The rod end of a small hydraulic damper needs a closure that holds the rod guide down and keeps dirt off the rod. Measure from the guide's top face, z = 0, up along the rod.

The guide is 26 mm across and carries a rod seal of 14 mm, whose heel lies level with z = 0 and must be backed up close to the 7.97 mm rod. The barrel has an M28 x 1 internal thread and ends at z = 7, where it is 33.4 mm across. A bought wiper, 14 mm outside, needs a seat 3.5 mm deep, and its lip stands 1.5 mm out of that seat. The rod's eye comes down to z = 13.5.

Pressure reaches 160 bar under the guide. A workshop must be able to open the damper with a simple spanner when the seal wears. 1,500 a year; it gets wet.

Under the guide, 160 bar acts on a ring from 8 to 26 mm: 481 x 16 = 7.7 kN. The cap has about 4.6 mm of full M28 thread. With half of that length as metal, the shear is 7,700 / (3.14 x 27.4 x 2.3) = 39 MPa, which 6061-T6 bears easily. But for two spanner holes, every face is round about one axis, so it is turned from bar.

The cap must seat on the guide and not on the barrel, or the guide would be loose. Its flange therefore stops 0.3 mm above the barrel's end. The 8.3 mm bore leaves 0.17 mm round the rod: enough not to rub, and little enough to back up the seal.

A short nose gives depth for the wiper's seat. The cap is 11.3 mm high, and the wiper's lip ends at 12.8, below the eye. Two 3 mm holes, 24 mm apart, take a pin spanner.

The part in build123d (millimetres):

```python
"""End cap."""

import math
from build123d import *

BARREL_R = 17
BARREL_TOP = 107.5
GUIDE_Z = 90.5
GUIDE_H = 10
CAP_THREAD = 28
CAP_GAP, CAP_FLANGE, CAP_NOSE, WIPER_D = 0.3, 2.5, 1.5, 14
POINT = math.tan(math.radians(31))  # of a 118 degree drill


def turned(profile):
    """A piece turned about z from its half section, as (radius, z)."""
    with BuildPart() as piece:
        with BuildSketch(Plane.XZ):
            with BuildLine():
                Polyline(*profile, close=True)
            make_face()
        revolve(axis=Axis.Z)
    return piece.part


def drilled(at, along, d, depth, tap=0, tap_depth=0, mouth=0, lead=0.5):
    """A drilled hole with its point; tap is its thread, mouth the chamfer at its entry; it starts lead outside the face."""
    r = (tap or d) / 2
    entry = [(r + mouth, -lead), (r + mouth, 0), (r, mouth)] if mouth else [(r, -lead)]
    thread = [(r, tap_depth), (d / 2, tap_depth)] if tap else []
    return turned([(0, -lead), *entry, *thread, (d / 2, depth), (0, depth + d / 2 * POINT)]).moved(Location(Plane(origin=at, z_dir=along)))


CAP_Z = GUIDE_Z + GUIDE_H
CAP_SEAT = BARREL_TOP + CAP_GAP - CAP_Z
CAP_H = CAP_SEAT + CAP_FLANGE + CAP_NOSE
END_CAP = [(4.15, 0), (CAP_THREAD / 2 - 0.7, 0), (CAP_THREAD / 2, 0.7), (CAP_THREAD / 2, CAP_SEAT - 2), (CAP_THREAD / 2 - 0.8, CAP_SEAT - 2), (CAP_THREAD / 2 - 0.8, CAP_SEAT), (BARREL_R - 0.3, CAP_SEAT), (BARREL_R - 0.3, CAP_H - CAP_NOSE - 1),
           (BARREL_R - 1.3, CAP_H - CAP_NOSE), (9.5, CAP_H - CAP_NOSE), (9.5, CAP_H - 0.5), (9, CAP_H), (WIPER_D / 2 + 0.4, CAP_H), (WIPER_D / 2, CAP_H - 0.4), (WIPER_D / 2, CAP_H - 3.5), (4.15, CAP_H - 3.5)]
CAP_HOLES = [(0, 12), (0, -12)]  # for a pin spanner

with BuildPart() as cap:
    add(turned(END_CAP))
    add([drilled((x, y, CAP_H - CAP_NOSE), (0, 0, -1), 3, 1.6) for x, y in CAP_HOLES], mode=Mode.SUBTRACT)

result = cap.part
```
